A sealed switchgear tank hangs on a pole. Its side walls carry a disconnector on one side and a carrying frame on the other, each held at four points. Design the piece on the wall that takes one bolt.

- The wall is 3 mm stainless sheet, gas-tight, and may not be pierced.
- The bolt is M10, parallel to the wall, with its axis 25 mm out. It reaches 11 to 13 mm into the piece.
- The seat under the bolted part faces the wall's vertical edge and lies 7 mm in from it. A bead in the wall starts 62 mm in.
- Bolted parts are a 5 mm bar, straight on the seat or on a 5 mm spacer, or a 6 mm plate on a 2 mm washer. They reach to 9 mm from the wall.
- Worst load: three lines pull 500 N each, which gives about 2 kN straight away from the wall.
- Rain and sun for decades.
- 24,000 a year.

The bolt has to run along the wall without touching it, so I use a short round bar welded on by its end and tapped crosswise. It is sawn from 25 mm bright bar in S235, then one set-up mills the flat and cuts the thread. It is powder coated with the tank, the thread masked.

The flat lies 11 mm from the bar's axis. It starts 8 mm from the wall: below that the bar stays round, so the weld runs round a full circle, and the bolted parts, which stop at 9 mm, still clear this collar.

The M10 thread is 16 mm deep for bolts that reach 13. Its core hole ends about 3 mm short of the far side.

The 2 kN acts in the middle of the 6 mm plate, 16 mm from the bar's axis: 2,000 x 16 = 32 N m. Even across the tapped hole that is only about 50 MPa, so mild steel is enough.

The model, in build123d:

```python
"""Frame boss."""

import math
from collections import namedtuple
from build123d import *

ON_BASE = (Align.CENTER, Align.CENTER, Align.MIN)
CUT = Mode.SUBTRACT
LEFT = (-1, 0, 0)
Boss = namedtuple("Boss", "d length thread depth")
TANK_X = 232
BOSS_FLAT = 11
BOSS_COLLAR = 8
FRAME_BOLT_X = 257
FRAME_BOSS = Boss(25, 38, 10, 16)
COARSE = {4: 0.7, 5: 0.8, 6: 1, 8: 1.25, 10: 1.5, 12: 1.75, 14: 2}
DRILL_POINT, TAP_RUN_OUT = math.tan(math.radians(20)) / 2, 2  # a drill's point in diameters, the core hole under a thread in pitches


def outline(*points, radius=0, mode=Mode.ADD):
    area = sum(a[0] * b[1] - a[1] * b[0] for a, b in zip(points, points[1:] + points[:1]))
    with BuildSketch(mode=Mode.PRIVATE) as shape:
        Polygon(*(points if area > 0 else points[::-1]), align=None)
        if radius:
            fillet(shape.vertices(), radius)
    add(shape.sketch, mode=mode)


def core_hole(d, pitch=None):
    return round(d - (pitch or COARSE[d]) + 0.01, 1)


def tap(d, depth, way, *mouths, pitch=None):
    """A thread with its core hole, which ends in the drill's point."""
    core, floor = core_hole(d, pitch) / 2, depth + TAP_RUN_OUT * (pitch or COARSE[d])
    section = half_section((0, 0), (d / 2, 0), (d / 2, depth), (core, depth), (core, floor), (0, floor + 2 * core * DRILL_POINT))
    hole = revolve(section, Axis.Z, mode=Mode.PRIVATE)
    with Locations(*[Plane(mouth, z_dir=way) for mouth in mouths]):
        add(hole, mode=CUT)


def half_section(*points, radii=None, chamfers=None):
    """The (r, z) section of a round piece; radii and chamfers break the corners that they name."""
    with BuildSketch(Plane.XZ, mode=Mode.PRIVATE) as section:
        outline(*points)
        for feature, sizes in ((fillet, radii), (chamfer, chamfers)):
            for corner, size in (sizes or {}).items():
                feature(section.vertices().sort_by_distance((*corner, 0))[0], size)
    return section.sketch


d, length, thread, depth = FRAME_BOSS
with BuildPart() as boss:
    Cylinder(d / 2, length, align=ON_BASE)
    with Locations((BOSS_FLAT + d / 2, 0, BOSS_COLLAR)):
        Box(d, d, length, align=ON_BASE, mode=CUT)
    tap(thread, depth, LEFT, (BOSS_FLAT, 0, FRAME_BOLT_X - TANK_X))

result = boss.part
```
